A water pump travels and waits on site with its outlet pointing up, and this part keeps dirt out until the fitter removes it by hand, with a pull of about 20 N. It goes into a flange with a G2½ pipe thread, whose crests leave 72.2 mm and whose pitch is 2.3 mm; 27 mm below the flange's mouth lies the casing's flat face with a 65 mm bore, and nothing may stand above the mouth, where it could be knocked off. There is no water pressure behind it, and 3,000 are needed a year.

Soft polyethylene can be squeezed past a thread and still spring back, and a moulding gives cup and pull tab in one shot.

The rim measures 73.1 mm, 0.9 mm more than the thread's crests, so it is squeezed by 0.9 / 73.1 = 1.2%. Only the top 3 mm has this size. That is more than one pitch, so the rim always meets a crest all the way round, yet a short band keeps the pull low. The pull still has to be tested.

Below the band the wall tapers to 69.9 mm at the floor, which lets the cap enter easily and leave its mould. The floor is wider than the 65 mm bore, so the cap stops on the casing's face and can't drop into the pump.

With a height of 12 mm it ends 15 mm below the mouth. A tab 22 mm wide rises 10 mm from the floor for two fingers and stays just below the rim. The floor is 1.6 mm thick.

CAD program (CadQuery, mm):

```python
"""Outlet transport cap. A tapered cup that grips the pipe thread with its rim only, and has a tab to pull it by; it stands on z = 0."""

import cadquery as cq

OUTLET = dict(bore=65, rim=185, circle=145, bolts=4, face=122, gasket=2, raised=2, hub=102, hub_high=6, thread=75.18)
PIPE_PITCH = 2.309
CAP_WALL = 1.6
CAP_TIGHT = 0.9  # over the crests of the pipe threads, which are drawn at their roots
OUTLET_CAP_HIGH, CAP_TAB, CAP_GRIP = 12, (22, 10), (3, 1.6)  # the outlet's cap sits down in the bore


def cap_radius(port):
    return (port["thread"] + CAP_TIGHT) / 2 - 0.64 * PIPE_PITCH


r, (wide, high), (rim, taper) = cap_radius(OUTLET), CAP_TAB, CAP_GRIP
cup = (
    cq.Workplane("XZ")
    .polyline([(0, 0), (r - taper, 0), (r, OUTLET_CAP_HIGH - rim), (r, OUTLET_CAP_HIGH),
               (r + 0.2 - CAP_WALL, OUTLET_CAP_HIGH), (r + 0.2 - taper - CAP_WALL, CAP_WALL), (0, CAP_WALL)])
    .close()
    .revolve(360, (0, 0), (0, 1))
)
cup = cup.faces("|Z").faces(">Z[1]").edges().fillet(0.8)
cup = cup.faces("<Z").edges().fillet(1.6)

tab = cq.Workplane("XY").workplane(offset=CAP_WALL).slot2D(wide, CAP_WALL).extrude(high, taper=1)
foot = cq.selectors.BoxSelector(
    (-wide, -CAP_WALL, CAP_WALL - 0.1), (wide, CAP_WALL, CAP_WALL + 0.1), boundingbox=True
)
cap = cup.union(tab).edges(foot).fillet(0.6)

result = cap
```
